This is the floor inside a survey drone's foam fuselage. It carries the circuit boards and the camera, and anchors the battery straps.

Datum: x forward, y left from the centreline.

- Its edges sit in grooves whose half widths are 47 at x 208, 52 at 180, 56 at 120, 58 at 0, 59 at -150, 56 at -240 and 51 at -342 mm.
- Two upright frames, 3 mm thick, cross it at x 58 and -82; their legs start at y ±50.
- A camera unit rises through it from below, centred on x -18: 114 x 63 mm, with 11 mm wide ears out to y ±41.5 at x -44 and 8. Two M3 screws at y ±39.5 hold it from below.
- Straps 16 mm wide pass at x 135 and 187, round a pack 75 mm wide.
- Boards stand on M3 screws at x -91, -159, -170 and -238, y ±28, and at x -258, y ±18.
- Ultimate loads: 92 N from the straps, 20 N from the camera.
- 300 a year.

The tray has to be light and stiff, glue well to foam and hold many holes in place. Laser-cut plywood, 3 mm thick, does this from a flat drawing.

The outline follows the groove floors. Slots 3.2 mm wide, open at the edge, take the frames' legs. The camera opening is 117 x 86 mm, which leaves 1.5 mm round the unit. Two lugs, 18 mm wide, reach 10 mm into it between the ears, and each has a 4.2 mm hole with crossed slits for a pronged tee nut. The camera's screws therefore find a metal thread, and pull the nut's flange down on the wood.

The strap slots are 20 x 3 mm, close beside the pack, so the straps pull nearly straight down. Each of the four takes about 23 N. Board holes are 3.4 mm. Four windows, 66 mm wide, take out weight between the holes and leave cross strips.

The part in CadQuery (millimetres):

```python
"""Tray."""

import cadquery as cq

SIDES = (1, -1)
GLUE = 0.1
M3_CLEAR = 3.4
PLY = 3
TRAY_EDGE = [(208, 47), (180, 52), (120, 56), (0, 58), (-150, 59), (-240, 56), (-342, 51)]
TRAY_WINDOW_W, TRAY_WINDOWS = 66, [(161, 24), (93, 52), (-125, 56), (-204, 56)]  # middle and length
FORMER_X = (58, -82)
FORMER_IN = 50
BIG_PACK = (180, 75, 40)
PACK_STRAP_X, STRAP_W, STRAP_T = (135, 187), 16, 1.2
CAMERA_X = -18
CAMERA_WAY = (117, 86)
CAMERA_SCREW_Y = 39.5
TRAY_LUG = (18, 10)
POWER_HOLES = (68, 56)
POWER_X = (-125, -204)
TRIGGER_HOLES = 36
TRIGGER_X = -258
TEE_FLANGE = 10
TEE_T = 0.8
TEE_HOLE = 4.2


def corners(size):
    return [(a * size[0] / 2, b * size[1] / 2) for a in SIDES for b in SIDES]


CAMERA_SCREWS = [(CAMERA_X, s * CAMERA_SCREW_Y) for s in SIDES]
STANDOFFS = [(x + a, b) for x in POWER_X for a, b in corners(POWER_HOLES)] + [(TRIGGER_X, s * TRIGGER_HOLES / 2) for s in SIDES]


def plan_view(points, radius):
    return cq.Sketch().polygon(points + points[:1]).vertices().fillet(radius)


def both_edges(points):
    """The outline of a piece that is alike to both sides, from its left edge."""
    return points + [(x, -y) for x, y in points[::-1]]


def rounded_rect(length, width, radius):
    return cq.Sketch().rect(length, width).vertices().fillet(radius)


def tee_nut_hole(rotation):
    hole = cq.Sketch().circle(TEE_HOLE / 2)
    for angle in (0, 90):
        hole = hole.rect(TEE_FLANGE - 0.4, TEE_T + GLUE, angle=angle + rotation)  # slits for the prongs
    return hole.clean()


tray = (
    cq.Workplane("XY")
    .placeSketch(plan_view(both_edges(TRAY_EDGE), radius=4))
    .extrude(PLY)
    .pushPoints([(x, s * (FORMER_IN + 10 - GLUE)) for x in FORMER_X for s in SIDES])
    .rect(PLY + 2 * GLUE, 20)
    .cutBlind(PLY)
    .pushPoints([(CAMERA_X, 0)])
    .placeSketch(rounded_rect(*CAMERA_WAY, 3))
    .cutBlind(PLY)
    .pushPoints([(CAMERA_X, s * CAMERA_WAY[1] / 2) for s in SIDES])
    .placeSketch(rounded_rect(TRAY_LUG[0], 2 * TRAY_LUG[1], 4))
    .extrude(PLY)
    .pushPoints(CAMERA_SCREWS)
    .placeSketch(tee_nut_hole(rotation=45))
    .cutBlind(PLY)
    .pushPoints([(x, s * (BIG_PACK[1] / 2 + STRAP_T / 2)) for x in PACK_STRAP_X for s in SIDES])
    .slot2D(STRAP_W + 4, 3)
    .cutBlind(PLY)
    .pushPoints(STANDOFFS)
    .circle(M3_CLEAR / 2)
    .cutBlind(PLY)
)
for x, length in TRAY_WINDOWS:
    tray = (
        tray.pushPoints([(x, 0)])
        .placeSketch(rounded_rect(length, TRAY_WINDOW_W, 8))
        .cutBlind(PLY)  # lightening
    )

result = tray
```
